- Links a drone's front bracket to the plate from which its damped camera mount hangs.
- Datum: x from the centreline, y rearward from the floor of the bracket's slot, z up from the hanging plate's top face.
- Bracket: upright, with a vertical slot 8.1 mm wide and 1 mm deep. One M3 screw comes through it at x = 0, z = 15.7, and reaches 6 mm past the slot's floor. The bracket's lower edge is at z = 10.5.
- Hanging plate: horizontal, 2 mm thick, front edge at y = 9.5. M3 screws come up through it at (-23, 20), (23, 20) and (0, 37), and reach 6 mm above it.
- Servo tray: hangs below the plate on rubber dampers. A post on it, 11.8 mm wide, stands under this part from y = -1.5 to 4, with its top at z = -10.
- Load: 140 N down at about y = 35, in a 15 g landing.
- The camera must not yaw or droop.
- 60 a year.

One screw at the bracket can't stop the part from rolling about it, so the upright is 8 mm wide and sits in the slot as a key. Against yaw, the screw clamps the upright's 8 mm wide face flat on the slot's floor. Under load the post pries on the bracket's lower edge, 5.2 mm below the screw. 140 N × 35 mm over that lever pulls the screw with about 940 N, which an M3 takes. The post also runs down past the plate's front edge to z = -6.5, where it is a stop: the tray's front can rise 3.5 mm before its own post meets it.

From the post a stem 8 mm wide and 7 mm high runs back over the plate, with a 58 mm crossbar. Together they reach all three plate screws and spread them wide, so the plate can't rock. The 7 mm height gives those screws their 6 mm of thread. At the post's rear face the stem sees 140 N × 26 mm, about 56 MPa.

Post, stem and crossbar are milled as one piece from 6061-T6; a joint between them would sit exactly where the bending is highest.

The model, in CadQuery:

```python
"""Mount spine, drawn in its place on the aircraft: the floor of the bracket's slot is at y = -193, the hanging plate's top face at z = 233."""

import cadquery as cq

BRACKET_Y = -200
BRACKET_T = 8
BRACKET_SCREW_Z = 248.7
KEY_DEPTH = 1
SPINE_W, SPINE_POST, SPINE_BAR_Y, SPINE_HALF, SPINE_H, SPINE_TAIL = 8, (226.5, 255), -173, 29, 7, -150
SPINE_SCREWS = ((-23, SPINE_BAR_Y), (23, SPINE_BAR_Y), (0, -156))
DAMPER_H = 18
TRAY_Z = 211
TRAY_T = 2
HANG_Z = TRAY_Z + TRAY_T + DAMPER_H


def mirrored(half):
    """A closed outline from its +x half."""
    return [*half, *[(-x, y) for x, y in reversed(half) if x]]


SPINE_FRONT, SPINE_Z = BRACKET_Y + BRACKET_T - KEY_DEPTH, HANG_Z + TRAY_T

half = SPINE_W / 2
spine = (
    cq.Workplane("XY", origin=(0, 0, SPINE_Z))
    .polyline(mirrored([(half, SPINE_FRONT + 2), (half, SPINE_BAR_Y - 5), (SPINE_HALF, SPINE_BAR_Y - 5), (SPINE_HALF, SPINE_BAR_Y + 5), (half, SPINE_BAR_Y + 5), (half, SPINE_TAIL)]))
    .close()
    .extrude(SPINE_H)
    .edges("|Z")
    .fillet(3.2)
    .faces(">Z")
    .workplane(origin=(0, 0, 0))
    .pushPoints(SPINE_SCREWS)
    .hole(3)
)
post = cq.Workplane("XY", origin=(0, SPINE_FRONT, SPINE_POST[0])).box(
    SPINE_W, 9, SPINE_POST[1] - SPINE_POST[0], centered=(True, False, False)
)
screw = cq.Workplane("XZ", origin=(0, SPINE_FRONT, BRACKET_SCREW_Z)).circle(1.5).extrude(-9)

result = spine.union(post).cut(screw)
```
